- Lower half of a desktop robot arm's base: holds the computer and fixes the arm to the table. 300 a year, indoors.
- Datum: the arm's vertical axis; table z 0; front −y.
- Upper housing, from z 30: circle R45.5 merged with a nose 64 wide to y −55. Its Ø5.4 spigots hold M2.5 threads: 8.5 long at (36.5, −18) and (−17.5, 37.2), 1.2 long at (−37.5, −8) and (17.5, 37.2).
- Computer: Raspberry Pi 4, 56 wide, underside z 14.1, M2.5 screws at (±24.5, ±29). Its pins enter a socket in the housing over the last 6 mm.
- Front ports from z 15.5: USB, 14.5 wide, x −19 and −1; network, 16 wide, x 17.75.
- Left ports (−x): power and video, y −10.3 to 25.8, middle z 17.1; audio at y −21.5, z 18.5.
- Memory card: rear middle, pulled by hand.
- Cooling air enters here.
- Table: M3 screws or toy-brick pins (8 mm grid), within 120 × 120.
- Load: 13 N down, 1.5 N m tipping.

Openings on the left and right would each need a slide in a mould, too much tooling for 300 a year. So the tray is printed in resin, foot down, where supports mark mainly the underside, and painted.

Walls are 2 mm and the floor 3 mm. A 92 × 101 × 4 mm foot has four 3.4 mm holes, 82 mm apart across. Tipping by 1.5 N m pulls 18 N on a pair. In the middle a 7.9 mm thick pad has 5 × 5 pin holes of 4.85 mm, recessed at both ends for the pin's collar and lips.

Four columns take the housing's spigots. One seat is round at 5.7 mm and locates; one is a slot and clocks; two are loose at 6.4 mm, so printing errors don't fight. Screws enter from below.

The left ports open through a tunnel that ends 2 mm from the computer's edge and takes power and video plugs up to 7.7 mm thick. A recess 22 mm wide lets two fingers reach the card, and five slots on the right admit air.

CAD program (FreeCAD, mm):

```python
"""Base tray."""

import math
import FreeCAD as App
import Part
from FreeCAD import Vector

WALL = 2
BOND = 0.2
SEAT = 0.3
FLOAT = 1  # play where a printed pair's other seats already locate it
REVEAL = 0.4  # the groove along the seam
BOSS_D, SPIGOT_D, SPIGOT_H, BOSS_WEB = 8, 5.4, 1.2, 2.2  # where two shells are screwed together
M2_5 = (2.9, 5.2, 3.5, 4)
BRICK_D, BRICK_PITCH, BRICK_DEPTH, BRICK_COLLAR_D, BRICK_COLLAR_T = 4.85, 8, 7.9, 6.2, 0.8  # toy-brick pin holes, as in a Technic beam
BRICK_LATCH = BRICK_DEPTH - BRICK_COLLAR_T
BASE_R = 45.5
SEAM_Z = 30
FLOOR = 3
NOSE_HALF, PANEL_Y, NOSE_BLEND_R = 32, -55, 5
FOOT_HALF, FOOT_T, FOOT_R, FOOT_EDGE_R, FOOT_INSET, FOOT_HOLE_D = 46, 4, 4, 1, 5, 3.4
SIDE_SCREWS, REAR_SCREWS = [(36.5, -18), (-37.5, -8)], [(-17.5, 37.2), (17.5, 37.2)]
GUIDES, GUIDE_H = [SIDE_SCREWS[0], REAR_SCREWS[0]], 8.5  # two long spigots enter 2.5 before the Pi's pins do
BASE_SCREWS = GUIDES + [SIDE_SCREWS[1], REAR_SCREWS[1]]
PI_L = 85
PI_T = 1.4
PI_Z = 15.5
PI_Y = -10
PI_REAR = PI_Y + PI_L / 2
PI_HOLES = [(x, PI_REAR - y) for x in (-24.5, 24.5) for y in (3.5, 61.5)]
USB_X = (-19, -1)
USB_LIPS = (14.5, 16)
LAN_X = 17.75
LAN_W = 16
AUDIO_Y, AUDIO_D, SIDE_PORT_Z = PI_REAR - 54, 10, 18.5
VIDEO_Y, VIDEO_H, TUNNEL_X = (-14, 28.5), 10.5, -30
CARD_W, CARD_Y, CARD_TOP = 22, PI_REAR - 0.5, 26  # room for two fingers at the memory card
FAN_Y = 34

X, Y, Z = Vector(1, 0, 0), Vector(0, 1, 0), Vector(0, 0, 1)


def boss(spots, d, root, tip):
    return [Part.makeCylinder(d / 2, tip - root, Vector(x, y, root)) for x, y in spots]


def bore(spots, d, mouth, floor, lead=0):
    """Tools for round holes along Z, with an optional lead-in at the mouth."""
    way = 1 if floor > mouth else -1
    tools = []
    for x, y in spots:
        tool = Part.makeCylinder(d / 2, abs(floor - mouth) - lead, Vector(x, y, mouth + way * lead), Z * way)
        if lead:
            tool = tool.fuse(Part.makeCone(d / 2 + lead, d / 2, lead, Vector(x, y, mouth), Z * way))
        tools.append(tool)
    return tools


def brick_holes(body, spots, back):
    """Toy-brick pin holes from z = 0 to the back: a recess for the pin's collar, and one that its lips spring into."""
    body = body.cut(bore(spots, BRICK_COLLAR_D, 0, BRICK_COLLAR_T))
    body = body.cut(bore(spots, BRICK_D, BRICK_COLLAR_T, BRICK_LATCH, lead=0.3))
    return body.cut(bore(spots, BRICK_COLLAR_D, back, BRICK_LATCH))


def insert_hole(body, spots, size, face, beyond=1.5):
    """Resin doesn't melt, so inserts are bonded: the hole has play, a floor, and room for the screw's tip."""
    body = body.cut(bore(spots, size[2] + BOND, face, face - size[3]))
    return body.cut(bore(spots, size[0] - 0.2, face, face - size[3] - beyond))


def block(xs, ys, zs, r=0, axis=Z):
    """A box between those limits, its edges along the axis rounded."""
    box = Part.makeBox(xs[1] - xs[0], ys[1] - ys[0], zs[1] - zs[0], Vector(xs[0], ys[0], zs[0]))
    if r:
        box = box.makeFillet(r, [e for e in box.Edges if abs((e.Vertexes[1].Point - e.Vertexes[0].Point).dot(axis)) > 0.01])
    return box


def span(size, middle=0):
    return middle - size / 2, middle + size / 2


def screw_wells(body, spots, seam, outside, guide=SPIGOT_H):
    """On the shell below the seam: the spigots' seats (the first locates, the second is a slot that clocks, the rest float), and wells for the screws' heads."""
    pilot, clock, *rest = spots
    r, h = (SPIGOT_D + SEAT) / 2, FLOAT / 2
    outline = Part.Wire([
        Part.LineSegment(Vector(-h, -r, 0), Vector(h, -r, 0)).toShape(),
        Part.Arc(Vector(h, -r, 0), Vector(h + r, 0, 0), Vector(h, r, 0)).toShape(),
        Part.LineSegment(Vector(h, r, 0), Vector(-h, r, 0)).toShape(),
        Part.Arc(Vector(-h, r, 0), Vector(-h - r, 0, 0), Vector(-h, -r, 0)).toShape(),
    ])
    slot = Part.Face(outline).extrude(Z * guide)
    slot.rotate(Vector(0, 0, 0), Z, math.degrees(math.atan2(clock[1] - pilot[1], clock[0] - pilot[0])))
    slot.translate(Vector(clock[0], clock[1], seam - guide))
    body = body.cut(bore([pilot], SPIGOT_D + SEAT, seam, seam - guide, lead=0.3))
    body = body.cut(slot)
    body = body.cut(bore(rest, SPIGOT_D + FLOAT, seam, seam - SPIGOT_H, lead=0.2))
    for group, floor in ((spots[:2], seam - guide), (rest, seam - SPIGOT_H)):  # the floor bears on the insert
        body = body.cut(bore(group, M2_5[0] + 0.2, floor, floor - BOSS_WEB))  # ISO 273 coarse
        body = body.cut(bore(group, M2_5[1], outside, floor - BOSS_WEB))
    return body


def base_plan(inset, start, end):
    """The round base with its nose, blended where they meet, from start to end."""
    radius, half, front, blend = BASE_R - inset, NOSE_HALF - inset, PANEL_Y + inset, NOSE_BLEND_R + inset
    reach = BASE_R + NOSE_BLEND_R
    cx = NOSE_HALF + NOSE_BLEND_R
    cy = -math.sqrt(reach ** 2 - cx ** 2)
    middle = Vector(-1 - cx / reach, -cy / reach, 0).normalize() * blend + Vector(cx, cy, 0)
    tx, ty = cx * radius / reach, cy * radius / reach
    nose = Part.makePolygon([Vector(-half, cy, start), Vector(-half, front, start), Vector(half, front, start), Vector(half, cy, start)])
    outline = Part.Wire([
        Part.Arc(Vector(tx, ty, start), Vector(0, radius, start), Vector(-tx, ty, start)).toShape(),
        Part.Arc(Vector(-tx, ty, start), Vector(-middle.x, middle.y, start), Vector(-half, cy, start)).toShape(),
        *nose.Edges,
        Part.Arc(Vector(half, cy, start), Vector(middle.x, middle.y, start), Vector(tx, ty, start)).toShape(),
    ])
    return Part.Face(outline).extrude(Z * (end - start))


def base_skin():
    skin = base_plan(0, 0, SEAM_Z - REVEAL / 2)
    skin = skin.makeFillet(0.8, [e for e in skin.Edges if e.CenterOfMass.y < PANEL_Y + 0.1 and abs(e.CenterOfMass.x) > NOSE_HALF - 0.1])
    return skin.fuse(base_plan(REVEAL, FLOOR, SEAM_Z)).removeSplitter()  # the groove along the seam


def rear_column(x, y):
    """A screw column that runs back into the wall."""
    r = BOSS_D / 2
    sides = Part.makePolygon([Vector(x + r, y, FLOOR), Vector(x + r, BASE_R, FLOOR), Vector(x - r, BASE_R, FLOOR), Vector(x - r, y, FLOOR)])
    front = Part.Arc(Vector(x - r, y, FLOOR), Vector(x, y - r, FLOOR), Vector(x + r, y, FLOOR)).toShape()
    return Part.Face(Part.Wire([*sides.Edges, front])).extrude(Z * (SEAM_Z - FLOOR))


def port_windows():
    windows = [block(span(USB_LIPS[0] + 0.8, x), (PANEL_Y - 1, PANEL_Y + WALL + 1), (PI_Z - 0.4, PI_Z + USB_LIPS[1] + 0.4)) for x in USB_X]
    windows.append(block(span(LAN_W + 0.8, LAN_X), (PANEL_Y - 1, PANEL_Y + WALL + 1), (PI_Z - 0.2, SEAM_Z)))
    return windows


grid = [(i * BRICK_PITCH, j * BRICK_PITCH) for i in range(-2, 3) for j in range(-2, 3)]
foot_holes = [(s * (FOOT_HALF - FOOT_INSET), y) for s in (-1, 1) for y in (PANEL_Y + FOOT_INSET, FOOT_HALF - FOOT_INSET)]

foot = block(span(2 * FOOT_HALF), (PANEL_Y, FOOT_HALF), (0, FOOT_T), FOOT_R)
foot = foot.makeFillet(FOOT_EDGE_R, [e for e in foot.Edges if e.BoundBox.ZMin > FOOT_T - 0.01])
tray = base_skin().fuse(foot).removeSplitter()

# the cavity leaves out all that stands on the floor
cavity = base_plan(WALL, FLOOR, SEAM_Z)
# tunnel to the Pi's side ports, and the screw columns
cavity = cavity.cut(block((-BASE_R, TUNNEL_X), (AUDIO_Y - AUDIO_D / 2 - 1.5, VIDEO_Y[1] + 1.5), span(VIDEO_H + 3, SIDE_PORT_Z)))
cavity = cavity.cut(boss(SIDE_SCREWS, BOSS_D, FLOOR, SEAM_Z))
for x, y in REAR_SCREWS:
    cavity = cavity.cut(rear_column(x, y))
# walls and roof of the memory card's recess
cavity = cavity.cut(block(span(CARD_W + 2 * WALL), (CARD_Y - 1.5, BASE_R), (FLOOR, PI_Z - 4)))
cavity = cavity.cut(block(span(2 * REAR_SCREWS[1][0]), (FAN_Y + 2, BASE_R), (FLOOR, CARD_TOP + WALL)))
# toy-brick pin holes for the mounting plates
cavity = cavity.cut(block(span(5 * BRICK_PITCH), span(5 * BRICK_PITCH), (FLOOR, BRICK_DEPTH), 4))
cavity = cavity.cut(boss(PI_HOLES, 6, FLOOR, PI_Z - PI_T))
tray = tray.cut(cavity)

tray = tray.cut(bore(foot_holes, FOOT_HOLE_D, FOOT_T, 0, lead=0.3))
tray = brick_holes(tray, grid, BRICK_DEPTH)
tray = insert_hole(tray, PI_HOLES, M2_5, PI_Z - PI_T)
tray = screw_wells(tray, BASE_SCREWS, SEAM_Z, 0, GUIDE_H)
tray = tray.cut(port_windows())
tray = tray.cut(block((-FOOT_HALF, TUNNEL_X), VIDEO_Y, span(VIDEO_H, SIDE_PORT_Z), 1, X))
tray = tray.cut(Part.makeCylinder(AUDIO_D / 2, TUNNEL_X + FOOT_HALF, Vector(-FOOT_HALF, AUDIO_Y, SIDE_PORT_Z), X))
tray = tray.cut(block(span(CARD_W), (CARD_Y, FOOT_HALF), (-CARD_TOP, CARD_TOP), 3, Y))
for k in range(-2, 3):  # air inlet
    tray = tray.cut(block((BASE_R - 8, FOOT_HALF), span(2, 8 + 4.5 * k), (9, 25), 0.9, X))

result = tray.removeSplitter()
Part.show(result)
```
